The driven axle of a 130 kg rail shuttle is split: a short shaft at each side carries a wheel and is coupled to a middle shaft. Design the short shaft, one form for both sides. Lengths run from its inner end.

- 0 to 28.5: clamp coupling, bore 20 mm, key 6 x 6 x 22.
- 53 to 93: belt pulley, bore 20 mm, same key, on one side only. It must stop at 93. Belt pull up to 1.5 kN at 68.
- 97 to 109 and 133 to 145: ball bearings, bore 25 mm, inner rings pressed on from the inner end, with a loose sleeve between them. The set must be locked on the shaft.
- Wheel: stops at 158, centres in a 24 mm bore 4 mm long, and is held by a keyless clamp bush of 17 mm bore from 162 to 175.
- Wheel load up to 640 N at 166; torque up to 45 N·m.
- 600 a year.

Everything except the wheel and its bush goes on from the inner end, so the diameters grow outward to a collar: 20 mm for coupling and pulley, 25.01 mm for the pressed bearings, then 30 mm. The step at 93 stops the pulley. The collar stops the outer bearing on one face and the wheel on the other. A groove for a 25 mm circlip at 97 locks the bearing set.

Beyond the collar come a pilot of 23.96 mm and the 17 mm seat, to a total length of 179 mm. The pilot centres the wheel, so the bush only has to grip.

The belt bends the shaft most at the 20 mm step: 1,500 × 25 / 785 = 48 MPa. Torque gives 47 MPa of shear in the 17 mm seat. C45 carries both easily. It is turned from bar in two chuckings, both keyseats are milled, and it is blackened. The pulley's keyseat stays empty on one side, which saves a second part.

CAD program (build123d, mm):

```python
"""Drive stub.

z is the distance from the shuttle's middle. The inner end lies at z = 195, so a length from that end is z - 195.
"""

from build123d import *

WHEEL_X = 345
WEB_Z = 8
BUSH_Z = 12
HUB_Z = 29
WHEEL_SEAT = 17
WHEEL_PILOT = 24  # the wheel centres here, and stops on the stub's collar
WHEEL_BEARING = (25, 47, 12)  # 6005
INNER_BEARING_X = 292
OUTER_BEARING_X = 328
STUB_X = 288
TAIL_X = 195
COLLAR_D = 30
SHAFT_D = 20
AXLE_KEY = (6, 22)
AXLE_KEY_X = (172, 210, 263)  # drive shaft, stub at the coupling, stub at the pulley


def outline(points, mode=Mode.ADD):
    """A polygon, wound so that its face looks up."""
    turn = sum(a[0] * b[1] - a[1] * b[0] for a, b in zip(points, [*points[1:], points[0]]))
    return Polygon(*(points if turn > 0 else points[::-1]), align=None, mode=mode)


def turned(profile):
    """A body of revolution about z, from its points (radius, z)."""
    with BuildPart() as body:
        with BuildSketch(Plane.XZ):
            outline(profile)
        revolve(axis=Axis.Z)
    return body.part


def steps(start, *stages, edge=0.5):
    """A shaft's outside from z = start: each stage is (diameter, z of its end). Every outer corner that stands out by more than 2 * edge has a lead-in chamfer."""
    points = []
    for k, (d, end) in enumerate(stages):
        before, after = stages[k - 1][0] if k else 0, stages[k + 1][0] if k + 1 < len(stages) else 0
        points += [(d / 2 - edge, start), (d / 2, start + edge)] if d - before > 4 * edge > 0 else [(d / 2, start)]
        points += [(d / 2, end - edge), (d / 2 - edge, end)] if d - after > 4 * edge > 0 else [(d / 2, end)]
        start = end
    return points


def shaft(outside):
    return turned([(0, outside[0][1]), *outside, (0, outside[-1][1])])


def ring(bore, outside, length, start=0):
    return turned([(bore / 2, start), (outside / 2, start), (outside / 2, start + length), (bore / 2, start + length)])


def key_shape(size, shaft_d, z, high):
    """A parallel key to DIN 6885 A, or its seat, at +x of a shaft along z."""
    with BuildPart() as key:
        with BuildSketch(Plane.YZ.offset(shaft_d / 2 - size[0] / 2 - 0.5)):
            with Locations((0, z)):
                SlotOverall(size[1], size[0], rotation=90)
        extrude(amount=high)
    return key.part


SHOULDER_X = OUTER_BEARING_X + WHEEL_BEARING[2]
STUB_STAGES = [(WHEEL_BEARING[0] + 0.01, SHOULDER_X), (COLLAR_D, WHEEL_X + WEB_Z), (WHEEL_PILOT - 0.04, WHEEL_X + BUSH_Z - 0.5), (WHEEL_SEAT, WHEEL_X + HUB_Z)]
DRIVE_STUB = steps(TAIL_X, (SHAFT_D, STUB_X), *STUB_STAGES)
STUB_GROOVE = (23.9, INNER_BEARING_X - 1.3, INNER_BEARING_X)  # for a circlip DIN 471 25
outside = DRIVE_STUB
keys = AXLE_KEY_X[1:]

with BuildPart() as body:
    add(shaft(outside))
    add(ring(STUB_GROOVE[0], COLLAR_D, STUB_GROOVE[2] - STUB_GROOVE[1], STUB_GROOVE[1]), mode=Mode.SUBTRACT)
    for z in keys:
        add(key_shape(AXLE_KEY, SHAFT_D, z, SHAFT_D), mode=Mode.SUBTRACT)

result = body.part
```
